Through this bushing a 24 kV busbar (125 kV impulse) leaves an SF6 tank to a plug-in coupler for the next switchboard, and 6,000 are needed a year. Measured outwards from the tank wall's outer face, the coupler needs an inner cone from 48 mm diameter at z 28 to 32 at z -36; the copper conductor is a 22 mm rod ending at the cone's floor, with a 38 mm round-edged head from z -43 to -105 and a bolted pad from z -127 inwards. The wall has 61 mm holes 88 apart, a 70 x 3 O-ring seals on its face, and a clamp plate with 70.5 mm holes presses at z 12.

Insulation, seal face and socket have to be one body without air against the copper, so epoxy is cast round the conductor by pressure gelation. The mould opens across the axis, and a slide forms the cone, which therefore has no seam under the coupler's rubber. The halves can't release the O-ring's groove, which is sunk along the axis. A ring round the 60 mm body therefore forms the flange's underside with its groove, and is drawn off inwards along the axis once the halves are open; so there is no seam under the O-ring either.

The body inside the tank is 60 mm in diameter and passes the 61 mm hole. That leaves 11 mm of resin round the conductor's head and 7 mm between the head and the cone's floor. The head also locks the conductor in the resin. The body ends at z -122, 5 mm before the bolted pad, with rounded edges.

The flange is 84 mm across, so neighbours stand 4 mm apart, and 12 mm thick to meet the clamp plate. A groove 2.3 mm deep in its underside squeezes the 3 mm O-ring. Beyond it a 70 mm collar carries the cone's mouth, with an 11 mm wall.

The model, in OpenSCAD:

```openscad
// Extension bushing.

$fn = 96;
eps = 0.01;

FLANGE_D = 84;
FLANGE_T = 12;
CONDUCTOR_D = 22;
COLLAR_D = 70;

CONE_MOUTH = 28;
CONE_FLOOR = -36;
EXTENSION_NOSE = -122;
INNER_CONE = [[48, CONE_MOUTH], [32, CONE_FLOOR]];
ELECTRODE_D = 38;
ELECTRODE_Z = [-105, CONE_FLOOR - 7];
ELECTRODE_R = 5;

function unit(v) = v / norm(v);

// The arc of radius r that rounds the corner p between its neighbours a and b.
function corner_arc(a, p, b, r) =
    let (
        u = unit(a - p),
        v = unit(b - p),
        half = acos(u * v) / 2,
        centre = p + unit(u + v) * r / sin(half),
        start = p + u * r / tan(half) - centre,
        from = atan2(start.y, start.x),
        sweep = (180 - 2 * half) * sign(cross(-u, v)),
        steps = ceil($fn * abs(sweep) / 360)
    )
    [for (i = [0 : steps]) centre + r * [cos(from + sweep * i / steps), sin(from + sweep * i / steps)]];

// A polygon's points; a third number rounds that corner alone.
function outline(points) =
    let (n = len(points), corners = [for (p = points) [p[0], p[1]]])
    [for (i = [0 : n - 1])
        each len(points[i]) > 2
            ? corner_arc(corners[(i + n - 1) % n], corners[i], corners[(i + 1) % n], points[i][2])
            : [corners[i]]];

// A closed profile of [diameter, z] or [diameter, z, radius], revolved about z.
module turned(profile) {
    rotate_extrude()
        polygon(outline([for (p = profile) len(p) > 2 ? [p[0] / 2, p[1], p[2]] : [p[0] / 2, p[1]]]));
}

module flange_groove() {
    turned([[69, -eps], [77.4, -eps], [77.4, 0], [77.2, 2.3], [69.2, 2.3], [69, 0]]);
}

// The conductor's room in the resin. The round-edged head screens the corner of the cone's floor, and locks the rod in its resin.
module electrode_rod() {
    translate([0, 0, EXTENSION_NOSE - eps])
        cylinder(d = CONDUCTOR_D, h = CONE_FLOOR - EXTENSION_NOSE + 2 * eps);
    turned([
        [0, ELECTRODE_Z[0]],
        for (z = ELECTRODE_Z) [ELECTRODE_D, z, ELECTRODE_R],
        [0, ELECTRODE_Z[1]]
    ]);
}

// An inner cone, 64 deep, for the coupler to the next unit.
module extension_bushing() {
    difference() {
        turned([
            [0, EXTENSION_NOSE],
            [40, EXTENSION_NOSE, 3],
            [60, ELECTRODE_Z[0], 10],
            [60, 0],
            [FLANGE_D, 0],
            [FLANGE_D, FLANGE_T, 1],
            [COLLAR_D, FLANGE_T],
            [COLLAR_D, CONE_MOUTH, 1],
            each INNER_CONE,
            [0, CONE_FLOOR]
        ]);
        flange_groove();
        electrode_rod();
    }
}

extension_bushing();
```
